Each side of a mower's deck lift has two cranks that must swing together, and this part links their upper arms, 600 a year. The arms are 6.35 mm thick with 10 mm pins 468 mm apart and rounded ends of 14 mm radius, from which they widen to 25 mm radius round pivots 93 mm away; they swing from 28 degrees forward of upright to 37 rearward while the bar stays level. An actuator pushes along it with 4,000 N at most, sloping down toward the front by up to 4.2 degrees when the arms lean fully rearward, through lugs on its top, 243 mm behind the front pin and with their own pin 66 mm above the line of the crank pins, out in rain and grass.

The actuator pushes above the pin line, so the bar bends as well as pushes. The couple is 4,000 N x 66 mm = 264 N m. Over 468 mm the pins answer with 564 N, which gives 137 N m at the lugs. With the arms fully rearward the actuator's slope also presses the lugs down with 4,000 N x sin 4.2 degrees = 293 N. The front pin carries 141 N of that, which adds 34 N m and makes 171.

A box tube takes that. At 19.05 x 25.4 x 1.9 mm, standing on its narrow side, it sees about 186 MPa from bending and 14 from the push, if the cranks share it evenly. In S355 that is 56% of yield with the actuator at its limit.

It can also be its own fork. A slot of 7.9 mm through top and bottom walls lets each crank in with 0.8 mm on either side, and the side walls hold the pin in 10.2 mm holes. The slots run 38 mm inward past the pins, because a leaning arm, which widens toward its pivot, needs about 32. The tube is sawn to 496 mm, drilled and slotted, and its ends are brushed smooth.

The model, in CadQuery:

```python
"""Tie bar."""

import cadquery as cq

PANEL = 1.9
EDGE_BREAK = 0.3  # brushed on to the tube's sawn ends
PIVOT_XS = (-288, 180)
TIE_W, TIE_H, TIE_END, TIE_SLOT, TIE_SLOT_L = 19.05, 25.4, 14, 7.938, 52
PIN_HOLE = 10.2
TIE_L = PIVOT_XS[1] - PIVOT_XS[0] + 2 * TIE_END


def corner_radius(wall):
    return round(2.25 * wall)


def make_tie_bar():
    """Forked at both ends over the cranks. x runs rearward from its front end, 14 mm ahead of the front pin."""
    bore = (
        cq.Workplane("XY")
        .box(TIE_L, TIE_W - 2 * PANEL, TIE_H - 2 * PANEL, centered=(False, True, True))
        .edges("|X")
        .fillet(corner_radius(PANEL) - PANEL)
    )
    pin_holes = (
        cq.Workplane("XZ")
        .pushPoints([(TIE_END + x - PIVOT_XS[0], 0) for x in PIVOT_XS])
        .circle(PIN_HOLE / 2)
        .extrude(TIE_W, both=True)
    )
    slots = (
        cq.Workplane("XY")
        .pushPoints([(0, 0), (TIE_L, 0)])
        .slot2D(2 * TIE_SLOT_L, TIE_SLOT)
        .extrude(TIE_H, both=True)
    )
    return (
        cq.Workplane("XY")
        .box(TIE_L, TIE_W, TIE_H, centered=(False, True, True))
        .edges("|X")
        .fillet(corner_radius(PANEL))
        .faces("<X or >X")
        .edges()
        .chamfer(EDGE_BREAK)
        .cut(bore)
        .cut(pin_holes)
        .cut(slots)
    )


result = make_tie_bar()
```
